At each end of a sea-bed lander, this part passes load from two legs to two plastic pads. Datum: middle of its underside, x outward, mm.

- Legs: 18 in diameter, at (13, ±75), each with an M8 screw from below. Each brings 540 N.
- Pads: under x ±25, y 83 to 133 on both sides, with M4 screws at (±15, ±123).
- An anchor link fills x 0.5 to 27.5, y ±21, and stands up through this level. On release the part lifts off it, tilted by up to 18°.
- A sphere fills everything within 262 of (−285, 0).
- Ring bolts at (−17.4, ±71.7), their heads 22 up, must be reached from below with a socket 16 across.

It spends a year in sea water at 4,000 m, bolted to titanium. We need 40 a year.

The load is modest; sea water and the way out past the link decide the part. I mill it from titanium grade 5 flat bar, which resists the sea and forms no cell with its neighbours.

The body is 50 by 266 by 15. A notch 64 wide leaves 11 on each side of the link and 6.5 behind it. It is open outward, so the part can leave tilted. Two notches 18 wide, open inward, admit the socket. The middle of the inner edge follows a radius of 263.5 round the sphere.

What remains behind the link is a spine 15.5 wide and 15 high. The pads' centres lie 33 outside the legs, so it bends with 540 × 33 = 17.8 N m, or about 31 MPa against a yield of 828. The pads' M4 threads are blind, 9 deep. The top ends are rounded to 12.

The part in CadQuery (millimetres):

```python
"""Foot."""

import math
import cadquery as cq

BOLT_R = 277
FIRST_BOLT = 15
BALLAST_X = 285
SADDLE_W = 50
SADDLE_L = 266
CLEAR_R = 263.5  # the foot keeps outside this circle round the sphere
LINK_X = 298
LEG_Y = 75
FOOT_T = 15
FOOT_ROUND = 12
FOOT_NOTCH_IN, FOOT_NOTCH_W, FOOT_NOTCH_CORNER, SPANNER_WAY = -19, 64, 9, 18
SEAT_PAD_SCREW_X = 15
SEAT_PAD_SCREW_Y = 123
FOOT_THREAD = 9
CLEARANCE = {1.6: 1.8, 2.5: 2.9, 3: 3.4, 4: 4.5, 5: 5.5, 6: 6.6, 8: 9, 10: 11, 12: 13}
SIDES = (1, -1)


def polar(r, angle):
    return r * math.cos(math.radians(angle)), r * math.sin(math.radians(angle))


BRACKET_HOLES = [polar(BOLT_R, s * FIRST_BOLT) for s in SIDES]
PAD_FIXINGS = [(s * SEAT_PAD_SCREW_X, SEAT_PAD_SCREW_Y) for s in SIDES]

link = LINK_X - BALLAST_X
notch = (
    cq.Workplane("XY")
    .box(SADDLE_W, FOOT_NOTCH_W, FOOT_T, centered=(False, True, False))
    .edges("|Z")
    .fillet(FOOT_NOTCH_CORNER)
    .translate((link + FOOT_NOTCH_IN, 0, 0))
)
foot = (
    cq.Workplane("XY")
    .box(SADDLE_W, SADDLE_L, FOOT_T, centered=(True, True, False))
    .edges("|X and >Z")
    .fillet(FOOT_ROUND)
    .cut(notch)
    .moveTo(-BALLAST_X, 0)
    .circle(CLEAR_R)
    .cutBlind(FOOT_T)
    .pushPoints([(x - BALLAST_X - SPANNER_WAY / 2, y) for x, y in BRACKET_HOLES])
    .slot2D(2 * SPANNER_WAY, SPANNER_WAY)
    .cutBlind(FOOT_T)
    .pushPoints([(link, s * LEG_Y) for s in SIDES])
    .circle(CLEARANCE[8] / 2)
    .cutBlind(FOOT_T)
    .pushPoints([(x, s * y) for x, y in PAD_FIXINGS for s in SIDES])
    .circle(4 / 2)
    .cutBlind(FOOT_THREAD)
)

result = foot
```
